- Hangs a toggle clamp below a fixed block on a panel gripper.
- Datum: height of the clamp's shaft, and the clamp's upright front face.
- Clamp: 50 wide, four M6 threads 12 deep at 14 either side of centre, heights 45 and 66. Below 33 its nose juts 25 forward.
- Block: its face stands 45 in front of the clamp's, from height 258 up, with M8 threads 20 deep on the centre line at 270 and 316. A packer may fill what is left of the 45.
- Slide: hangs below the block, its near side 30 in front of the clamp's face. Its tooling runs down past the M6 screws to height 24, so below the block bar and screw heads must stay within the 30.
- A valve 22 thick goes on one edge, front or rear, by two M4 × 30 screws at 269 and 293.
- Load: 514 N down at the finger's toe, 231 in front of the datum face. The toe should give less than 0.5 mm.
- 40 a year, right and left alike.

Stiffness rules here. The toe's 514 N acts 219 mm from the middle of a 25 mm bar, so the bar bends with 113 N m all along its free length. A section of 50 × 25 steel lets the toe drop about 0.4 mm. At 20 thick it would be about 0.7, over the limit. Stress stays below 40 MPa, even at the counterbores.

So it is bright flat bar of S235, 50 × 25, sawn to 295. It starts at height 35, just above the clamp's nose, and ends at 330, past the upper block screw.

The slide passes the bar with 5 mm to spare, too little for an M6 head, which is 6 high. So the heads sink into 11 mm counterbores, with 12 mm of bar left beneath them; M6 × 20 screws then enter the clamp by 8. Two 9 mm holes pass the block's screws.

Both edges have the valve's M4 threads, so one piece serves right and left. It is blackened, which adds no thickness between the bolted faces.

CAD program (FreeCAD, mm):

```python
"""Clamp carrier. Hangs a centre clamp from the slide's block, so that its force closes through the frame. x = 0 lies on the clamp's front, z = 0 at its shaft."""

import FreeCAD as App
import Part
from FreeCAD import Vector

PITCH = {4: 0.7, 5: 0.8, 6: 1, 8: 1.25, 10: 1.5, 12: 1.75, 16: 2, 9.73: 0.907, 13.16: 1.337}
CLEAR = {4: 4.5, 5: 5.5, 6: 6.6, 8: 9, 10: 11, 12: 13, 16: 17}
SUNK_HEAD = (11, 6.5)
CLAMP_FRONT_HOLES = [(y, z) for y in (-14, 14) for z in (45, 66)]
CENTRE_Z = 2222
SLIDE_TOP = 2480
CARRIER = (25, 50, 295)
CARRIER_FOOT = 35
CARRIER_SCREWS = (12, 58)
CARRIER_SEAT = 12
DELAY_Z = 2503
DELAY_SCREWS = [(0, -12), (0, 12)]
X = Vector(1, 0, 0)
Y = Vector(0, 1, 0)
SIDES = (1, -1)


def drill(piece, d, depth, along, mouths, blind=False):
    """Holes in the piece; a blind one ends in the drill's point."""
    for mouth in mouths:
        start = Vector(*mouth)
        piece = piece.cut(Part.makeCylinder(d / 2, depth, start, along))
        if blind:
            core = d - PITCH.get(d, 0)
            piece = piece.cut(Part.makeCone(core / 2, 0, 0.3 * core, start + along * depth, along))
    return piece


t, w, length = CARRIER
carrier = Part.makeBox(t, w, length, Vector(0, -w / 2, CARRIER_FOOT))
uprights = [e for e in carrier.Edges if abs(e.BoundBox.ZLength - length) < 0.01]
carrier = carrier.makeFillet(1, uprights)
carrier = drill(carrier, CLEAR[6], CARRIER_SEAT, X, [(0, y, z) for y, z in CLAMP_FRONT_HOLES])
carrier = drill(carrier, SUNK_HEAD[0], t, X, [(CARRIER_SEAT, y, z) for y, z in CLAMP_FRONT_HOLES])
carrier = drill(carrier, CLEAR[8], t, X, [(0, 0, SLIDE_TOP - CENTRE_Z + z) for z in CARRIER_SCREWS])
for k in SIDES:
    carrier = drill(carrier, 4, 12, Y * -k, [(t / 2 + x, k * w / 2, DELAY_Z - CENTRE_Z + z) for x, z in DELAY_SCREWS], blind=True)

result = carrier
Part.show(result)
```
